Please design the column that turns on a robot's base and carries its shoulder; 300 a year. Sizes are in mm from the turning axis and the floor, with −x forward.

- Below, z 228: reducer, 210 spigot, sixteen M8 on 232.
- Above it: a 204 gear to z 286, its 60 × 78 × 10 bearing at z 295 to 305, which must float, and a 45 cable tube with a 62 × 8 seal.
- Turning motor: upright at x 78, y −104, z 351; 110 spigot, four M8 on 165, 64 pinion at z 266 to 290.
- Shoulder axis: along y at x −230, z 460. Reducer face y 20 (160 spigot, sixteen M8 on 174); motor face y −75, same motor pattern.
- Stop dog: 40 × 75, 17 thick, radius 190 at 173°, seat z 246, 30 kN sideways.
- Two 50 mm buffers, M10 studs, y 60, 52 kN: x −100, z 398, facing up; x −248, z 299, facing forward and 57.5° up.
- Zeroing: 6 mm gauge pins, one upright into the base at radius 174 and 12°, one along y into the arm at x −284, z 590.
- An M10 lifting eye on top, and M5 clamps for the leads, which rise through the cable tube to both motors and the arm.

Gears run in grease; outside is coolant mist.

The piece joins two offset axes and must hold grease round the gears at both. I make it a sand casting in aluminium A356: cores form both grease rooms, and a wall joins the round disc to the shoulder ring.

The shoulder's motor seat is bored through its 27 mm wall from the reducer's side. Both seats are therefore cut from one side, in line.

The gear bearing's seat is 12 mm deep from z 294, so its floor lies 1 mm above the bearing and the outer ring can float.

The dog lies in a slot between 21 mm walls, so the blow doesn't shear its two M10 screws. On the flank, 30 kN / (40 × 17) = 44 MPa. Each buffer stands on a 54 mm boss: 52 kN over about 1,890 mm² of contact is 28 MPa in compression.

The lifting eye's thread, grease ports, harness clamp seats and reamed gauge holes are cut into the same casting.

The model, in CadQuery:

```python
"""Turret."""

import math
import cadquery as cq

SHOULDER_OFFSET, SHOULDER_HEIGHT = 230, 460
X, Y, Z = cq.Vector(1, 0, 0), cq.Vector(0, 1, 0), cq.Vector(0, 0, 1)
SHOULDER = cq.Vector(-SHOULDER_OFFSET, 0, SHOULDER_HEIGHT)
STOCK = 3
LOOSE = 0.12
PITCH = {3: 0.5, 4: 0.7, 5: 0.8, 6: 1, 8: 1.25, 10: 1.5, 12: 1.75}


def facing(at, out, across=None):
    """The plane at a point that looks toward out; its x runs along the piece's x, or along y if it looks along x."""
    return cq.Location(cq.Plane(cq.Vector(at), across or (Y if abs(out.x) > 0.9 else X), out))


def offset(face, distance):
    """The plane, moved along its own normal."""
    return face * cq.Location(cq.Vector(0, 0, distance))


def twisted(face, angle):
    """The plane, turned about its own normal."""
    return face * cq.Location(cq.Vector(0, 0, 0), Z, angle)


def flipped(face):
    """The plane, seen from behind."""
    return face * cq.Location(cq.Vector(0, 0, 0), X, 180)


def radial(face, z, radius, angle=0):
    """The plane that looks outward from a cylinder about a plane's normal; its x runs down the axis."""
    return twisted(face, angle) * cq.Location(cq.Vector(radius, 0, z), Y, 90)


def plan(x, y, z):
    """The level plane through a point."""
    return facing((x, y, z), Z)


def side(y):
    """The side view at y: u is x, v is z, and it looks toward -y."""
    return facing((0, y, 0), -Y)


def ring(diameter, count, first=0):
    """Even spots on a bolt circle."""
    return [polar(diameter / 2, first + 360 * k / count) for k in range(count)]


def polar(radius, angle):
    return (radius * math.cos(math.radians(angle)), radius * math.sin(math.radians(angle)))


def corners(w, h):
    return [(u * w / 2, v * h / 2) for u, v in ((1, 1), (-1, 1), (-1, -1), (1, -1))]


def rounded(w, h, r, x=0):
    return [(x + u, v, r) for u, v in corners(w, h)]


def octagon(width, corner):
    """A square with its corners cut off."""
    a, b = width / 2, width / 2 - corner
    return [(a, b), (b, a), (-b, a), (-a, b), (-a, -b), (-b, -a), (b, -a), (a, -b)]


def polygon(points):
    """A flat outline from corners (u, v) or (u, v, radius)."""
    shape = cq.Face.makeFromWires(cq.Wire.makePolygon([cq.Vector(*p[:2]) for p in points], close=True))
    for u, v, *radius in points:
        if radius:
            corner = min(shape.Vertices(), key=lambda vertex: (vertex.Center() - cq.Vector(u, v)).Length)
            shape = shape.fillet2D(radius[0], [corner])
    return shape


def prism(face, points, height, taper=0):
    """An outline drawn out from its plane, narrowing by the taper angle."""
    body = cq.Solid.extrudeLinear(polygon(points), cq.Vector(0, 0, height), taper)
    return cq.Workplane(obj=body.moved(face))


def revolved(points):
    """A body of revolution about Z, from (diameter, z) corners."""
    points = [p for k, p in enumerate(points) if math.dist(p, points[k - 1]) > 1e-6]
    outline = cq.Workplane("XZ").polyline([(d / 2, z) for d, z in points]).close()
    return outline.revolve(360, (0, 0, 0), (0, 1, 0)).val()


def spun(face, points):
    """A body of revolution about a plane's normal, from (diameter, z) corners between two points on the axis."""
    return cq.Workplane(obj=revolved([(0, points[0][1]), *points, (0, points[-1][1])]).moved(face))


def seat(face, d, depth, lead=0):
    """A round recess."""
    return spun(face, [(d + 2 * lead, 0), (d, -lead), (d, -depth)])


def faced(face, d, over=STOCK + 1):
    """A round face, cut down to the given plane."""
    return seat(offset(face, over), d, over)


def pad(face, w, h, over=STOCK + 1):
    """An oblong face, cut down to the given plane."""
    return prism(offset(face, over), corners(w, h), -over)


def drilled(face, spots, d, depth, drill, deep, point=140):
    """Holes of a full diameter to depth, and of the drill's diameter as deep as that goes."""
    drill = round(drill * 20) / 20
    tip = (0, -deep - drill / 2 / math.tan(math.radians(point / 2)))
    tool = revolved([(0, 0), (d, 0), (d, -depth), (drill, -depth), (drill, -deep), tip])
    return cq.Workplane().newObject([tool.moved(face * cq.Location(cq.Vector(u, v, 0))) for u, v in spots])


def tapped(face, spots, size, depth, pitch=0):
    pitch = pitch or PITCH[size]
    return drilled(face, spots, size, depth, size - pitch, depth + 2.5 * pitch)


def reamed(face, spots, d, depth):
    return drilled(face, spots, d, depth, d - 0.2, depth + 1.5)


def plug_hole(face, depth):
    """A grease port for a DIN 906 M8x1 plug, and the passage behind it."""
    return [drilled(face, [(0, 0)], 7, depth, 7, depth), tapped(face, [(0, 0)], 8, 12, 1)]


def funnel(face, d, depth, size):
    return spun(face, [(d + 2 * size + 1, -depth - 0.5), (d - 2, size + 1 - depth)])


MOTOR_FRAME = 150
MOTOR_CORNERS = 200
MOTOR_PCD = 165
MOTOR_SPIGOT = 110
MOTOR_BOLTS = ring(MOTOR_PCD, 4, 45)
RV_FLANGE = 190
RV_SPIGOT = 160
RV_PCD = 174
RV_SEAT = 20
J1_SPIGOT = 210
J1_FLANGE = 250
J1_PCD = 232
J1_CASE_BOLTS, RV_BOLTS = (ring(pcd, 16, 11.25) for pcd in (J1_PCD, RV_PCD))
J1_SEAT = 228
J1_MOTOR = cq.Vector(78, -104, 351)  # 130 from the axis: the gears' centre distance
J2_MOTOR = -75
J1_STOP_RADIUS = 190
J1_STOP_ANGLE = -7
DOG_LENGTH = 40
DOG_WIDTH = 75
DOG_PLATE = 17
DOG_SCREWS = [(0, 24), (0, -24)]
DOG_WALL = 21
DOG_SEAT = facing((*polar(J1_STOP_RADIUS, J1_STOP_ANGLE + 180), J1_SEAT + 1 + DOG_PLATE), -Z, cq.Vector(*polar(1, J1_STOP_ANGLE + 180)))
J2_BUFFER, J2_BUFFER_LENGTH, J2_BUFFER_STUD, J2_BUFFER_Y, LUG_FLANKS, J2_FORWARD_STOP = 50, 60, 20, 60, (-66, 6), 122.5
J2_STOPS = [cq.Location(SHOULDER, Y, -J2_FORWARD_STOP) * facing((LUG_FLANKS[0] - J2_BUFFER_LENGTH, J2_BUFFER_Y, 102), X),
            facing(SHOULDER + cq.Vector(130, J2_BUFFER_Y, -J2_BUFFER_LENGTH - 2), Z)]
GAUGE = 6
J1_GAUGE_RADIUS = 174
J1_GAUGE_ANGLE = 12
J2_GAUGE = cq.Vector(-54, 0, 130)


def motor_seat(face, through=0, across=MOTOR_CORNERS + 6):
    """through: the seat is bored from the reducer's side, in line with the reducer's seat, through so thick a wall, and faced round, so far across."""
    screws = tapped(face, MOTOR_BOLTS, 8, 19)
    if not through:
        return [pad(face, MOTOR_FRAME + 4, MOTOR_FRAME + 4), seat(face, MOTOR_SPIGOT, 9, lead=1), screws]
    return [faced(face, across), seat(face, MOTOR_SPIGOT, 1, lead=1), screws,
            seat(flipped(offset(face, -through)), MOTOR_SPIGOT, through + 1)]


def reducer_seat(face):
    return [faced(face, RV_FLANGE + 8), seat(face, RV_SPIGOT, 17, lead=1), tapped(face, RV_BOLTS, 8, 22)]


DISC, DECK_TOP, GEAR_ROOM, GEAR_CEILING = 332, 322, 214, 294
RING, WALL_FACE = 270, -60
WALL = [(-230, 460), (-346, 392), (-324, 322, 70), (-268, 266, 20), (-170, 236), (0, 262), (0, 478, 8), (-80, 544, 60), (-174, 580)]
WALL_NOTCHES = [[(-124, 590), (-118, 516, 40), (-62, 462, 30), (20, 462), (20, 590)],
                [(-385, 430), (-316, 372, 16), (-262, 322, 12), (-254, 240), (-385, 240)]]
WALL_BEVEL = [(-31, 2), (-43, -4), (-62, -24), (-62, 2)]  # carries the ring's bevel on along the top of the wall: y, height
EYE, EYE_BOSS = cq.Vector(-258, 8, 612), 14
EYE_SEAT = facing(EYE + Z * EYE_BOSS, Z)
TURRET_CLIP = twisted(plan(-70, 114, 304), 238)  # the harness clip's screw
WALL_FLARE = [(-104, WALL_FACE + 2), (-104, WALL_FACE + 0.5), (-0.5, -83, 6), (-0.5, WALL_FACE + 8), (-30, WALL_FACE + 8)]  # toward the J1 motor
MOUTH_CLAMP = facing((-24, -19.5, 350), Y, -X)  # the screw of the clamp that holds all leads over the cable tube
LEAD_HOLE, LEAD_BORE, LEAD_WALL = facing((-44, -68, 392), -Y), 40, 36  # passes the plugs of the J2 motor's leads
WALL_PAD = facing((-86, -76, 455), -Y)
CHIN = [(-226, 311), (-268, 284), (-240, 244, 20), (-205, 232), (-120, 232), (-120, 286), (-204, 292, 30)]  # ties the seat of the forward buffer to wall and disc
EYE_BLOCK = [(545, EYE.x - 51), (EYE.z + STOCK, EYE.x - 51, 8), (EYE.z + STOCK, EYE.x + 11), (EYE.z - 6, EYE.x + 32, 6), (575, EYE.x + 36)]  # z, x
LEAD_MOUTH = flipped(offset(LEAD_HOLE, -LEAD_WALL))
J1_PLUGS = [plan(60, 60, 303), plan(84, 10, 303)]  # grease inlet and vent
J2_PLUGS = [facing(SHOULDER + cq.Vector(u, WALL_FACE, v), -Y) for u, v in ((20, -98), (20, 98))]  # grease inlet, and the vent for the first filling
TURRET_EARTH = facing((40, 100, 312), Z, -Y)
TUBE_SEAL = facing((0, 0, GEAR_CEILING + 23), -Z)
RIM_LUGS = [(J1_GAUGE_ANGLE, 14, 229, 262), (256, 14, 229, 262), (297, 16, 229, 266), (200, 14, 229, 246)]  # angle, half width, from, to
UNDERSIDE = facing((0, 0, J1_SEAT), -Z)
TURRET_CUTS = {
    "under": [faced(UNDERSIDE, J1_FLANGE + 8),
              seat(UNDERSIDE, J1_SPIGOT, 18, lead=1),
              seat(facing((0, 0, GEAR_CEILING), -Z), 78, 12, lead=0.5),  # gear bearing seat
              seat(facing((0, 0, GEAR_CEILING + 12), -Z), 72, 3),  # bearing relief
              seat(offset(TUBE_SEAL, 8), 62, 8, lead=0.5), seat(TUBE_SEAL, 52, 6)],  # seal seat, cable tube passage
    "case screws": [tapped(UNDERSIDE, J1_CASE_BOLTS, 8, 20)],
    "J1 motor": motor_seat(facing(J1_MOTOR, Z)),
    "eye": [faced(EYE_SEAT, 32), tapped(EYE_SEAT, [(0, 0)], 10, 20)],
    "J1 grease": [cut for face in J1_PLUGS for cut in (faced(face, 16, over=6), *plug_hole(face, 14))],
    "clip": [faced(TURRET_CLIP, 30), tapped(TURRET_CLIP, [(0, 0)], 5, 10)],
    "earth": [faced(TURRET_EARTH, 30), tapped(TURRET_EARTH, [(0, 0)], 5, 10.5)],
    "J2 motor": motor_seat(facing(SHOULDER + Y * J2_MOTOR, -Y), 27, MOTOR_CORNERS + 14),
    "J2 reducer": reducer_seat(facing(SHOULDER + Y * RV_SEAT, Y)),
    "J2 grease": [cut for face in J2_PLUGS for cut in plug_hole(face, 26)],
    "leads": [faced(LEAD_HOLE, LEAD_BORE + 10, over=12), seat(LEAD_HOLE, LEAD_BORE, LEAD_WALL + 1, lead=2),
              faced(LEAD_MOUTH, LEAD_BORE + 10, over=20), funnel(LEAD_HOLE, LEAD_BORE, LEAD_WALL, 2)],
    "mouth clamp": [tapped(MOUTH_CLAMP, [(0, 0)], 5, 10)],
    "dog": [prism(DOG_SEAT * cq.Location(cq.Vector(6, 0, DOG_PLATE + 1)), rounded(DOG_LENGTH + 32, DOG_WIDTH + LOOSE, 9), -(DOG_PLATE + 1)),
            tapped(DOG_SEAT, DOG_SCREWS, 10, 26)],
    "buffers": [tapped(face, [(0, 0)], 10, J2_BUFFER_STUD + 3) for face in J2_STOPS],
    "lugs": [tapped(radial(plan(0, 0, 0), 247, DISC / 2 + 17, angle), [(-9, 0), (9, 0)], 5, 10) for angle, *rest in RIM_LUGS[1:3]],
    "gauges": [reamed(UNDERSIDE, [polar(J1_GAUGE_RADIUS, -J1_GAUGE_ANGLE)], GAUGE, 40),
               reamed(facing(SHOULDER + J2_GAUGE + Y * (EYE.y + 24), Y), [(0, 0)], GAUGE, 46)],
    "pad": [tapped(WALL_PAD, [(0, 7), (0, -7)], 5, 10)],
}


def turret_web():
    web = prism(side(-4), WALL, -4 - WALL_FACE).faces("<Y").edges().fillet(7)
    web = web.cut(prism(plan(0, 0, 280), [(10, -30), (-52, -30, 20), (-100, 10), (10, 10)], 320))  # room for the harness
    web = web.union(prism(plan(0, 0, 300), WALL_FLARE, 170))
    for notch in WALL_NOTCHES:
        web = web.cut(prism(side(WALL_FACE + 14), notch, 50))
    (x0, z0, _), (x1, z1) = WALL[-2:]
    along = facing((x1, 0, z1), cq.Vector(x0 - x1, 0, z0 - z1), Y)
    return web.cut(prism(offset(along, -20), WALL_BEVEL, 130))


def turret_skin():
    shoulder = facing(SHOULDER, Y)
    post = plan(J1_MOTOR.x, J1_MOTOR.y, 0)
    forward, rear = J2_STOPS
    disc = spun(plan(0, 0, 0), [(J1_FLANGE + 2, J1_SEAT - STOCK), (J1_FLANGE + 10, J1_SEAT + 1), (DISC, J1_SEAT + 2), (DISC, 267), (DISC - 30, 275), (238, 302), (108, 307), (96, DECK_TOP)])
    disc = disc.edges().filter(lambda e: e.geomType() == "CIRCLE" and e.radius() > DISC / 2 - 1).fillet(10)
    notch = prism(side(40), [(SHOULDER.x + J2_GAUGE.x + u, EYE.z + v) for u, v in ((-6, 4), (0, -5), (6, 4))], 60)
    blend = prism(facing((-170, 0, 0), X), [(WALL_FACE + 2, 240), (WALL_FACE + 2, 345), (WALL_FACE - 0.2, 345), (WALL_FACE - 0.2, 301, 40), (-104, 301), (-104, 240)], 165)
    skin = (
        disc
        .union(spun(shoulder, [(RING - 44, WALL_FACE), (RING - 8, WALL_FACE + 17), (RING, WALL_FACE + 27), (RING, -14), (RING - 12, -4), (RING - 56, 12), (RV_FLANGE + 2, RV_SEAT + STOCK)]))
        .union(turret_web())
        .union(prism(facing(SHOULDER + Y * (WALL_FACE + 1), -Y), octagon(170, 16), WALL_FACE + 1 - J2_MOTOR + STOCK, 12))
        .union(spun(post, [(84, 238), (102, 250), (104, 262), (124, 272), (126, 322)]))
        .union(prism(offset(twisted(post, 240), 268), [(40, -9), (72, -9, 3), (72, 9, 3), (40, 9)], 54))  # rib under the motor's corner
        .union(prism(plan(0, 0, 262), [(-8, -31), (-8, -132, 14), (70, -142), (110, -70), (60, -31)], 60))
        .union(prism(offset(post, 319), octagon(152, 10), J1_MOTOR.z + STOCK - 319))
        .union(prism(plan(0, -47, 316), corners(20, 24), 32))  # ties the wall to the motor's post
        .union(prism(facing((0, EYE.y - 20, 0), Y, Z), EYE_BLOCK, 44).cut(notch))
        .union(spun(EYE_SEAT, [(28, -EYE_BOSS), (25, STOCK)]))
        .union(prism(side(EYE.y - 19), [(EYE.x - 48, 560), (EYE.x - 48, 579), (EYE.x + 22, 595), (EYE.x + 22, 560)], 7))  # ledge at the foot of the block
        .union(prism(offset(WALL_PAD, -30), rounded(52, 38, 8), 30, 5))
        .union(spun(MOUTH_CLAMP, [(24, -14), (20, 0)]))
        .union(spun(rear, [(J2_BUFFER + 10, -125), (J2_BUFFER + 4, 0)]))
        .union(spun(forward, [(J2_BUFFER - 26, -62), (J2_BUFFER + 6, -40), (J2_BUFFER + 4, 0)]))
        .union(prism(side(J2_BUFFER_Y), CHIN, J2_BUFFER_Y + 8))
        .union(prism(offset(DOG_SEAT, DOG_PLATE), rounded(DOG_LENGTH + 34, DOG_WIDTH + 2 * DOG_WALL, 8, -15), -36))
        .union(spun(TURRET_CLIP, [(26, -28), (22, STOCK)]))
        .union(spun(TURRET_EARTH, [(24, -17), (20, STOCK)]))
        .union(blend.intersect(spun(plan(0, 0, 0), [(DISC - 10, 250), (DISC - 12, 268), (150, 350)])))  # the wall flows into the disc
    )
    for angle, half, low, high in RIM_LUGS:  # lugs on the rim, the first for zeroing J1
        skin = skin.union(prism(twisted(plan(0, 0, low), angle), [(150, -half - 3), (DISC / 2 + 17, -half, 4), (DISC / 2 + 17, half, 4), (150, half + 3)], high - low))
    return skin


def turret_rooms():
    """The grease rooms of J1 and J2."""
    gears = spun(plan(0, 0, 0), [(J1_SPIGOT - 3, J1_SEAT - STOCK), (J1_SPIGOT - 3, 250), (GEAR_ROOM, 256), (GEAR_ROOM, GEAR_CEILING - 4), (GEAR_ROOM - 8, GEAR_CEILING), (46, GEAR_CEILING), (44, DECK_TOP + 1)])
    gears = gears.union(spun(plan(J1_MOTOR.x, J1_MOTOR.y, 0), [(64, 259), (72, 263), (74, J1_MOTOR.z + STOCK)]))
    shoulder = spun(facing(SHOULDER, Y), [(100, J2_MOTOR - STOCK), (100, -50), (206, -46), (222, -38), (222, -22), (206, -14), (146, -10), (146, RV_SEAT + STOCK)])
    return gears, shoulder


turret = turret_skin()
for room in turret_rooms():
    turret = turret.cut(room)
for cuts in TURRET_CUTS.values():
    for cut in cuts:
        turret = turret.cut(cut)

result = turret
```
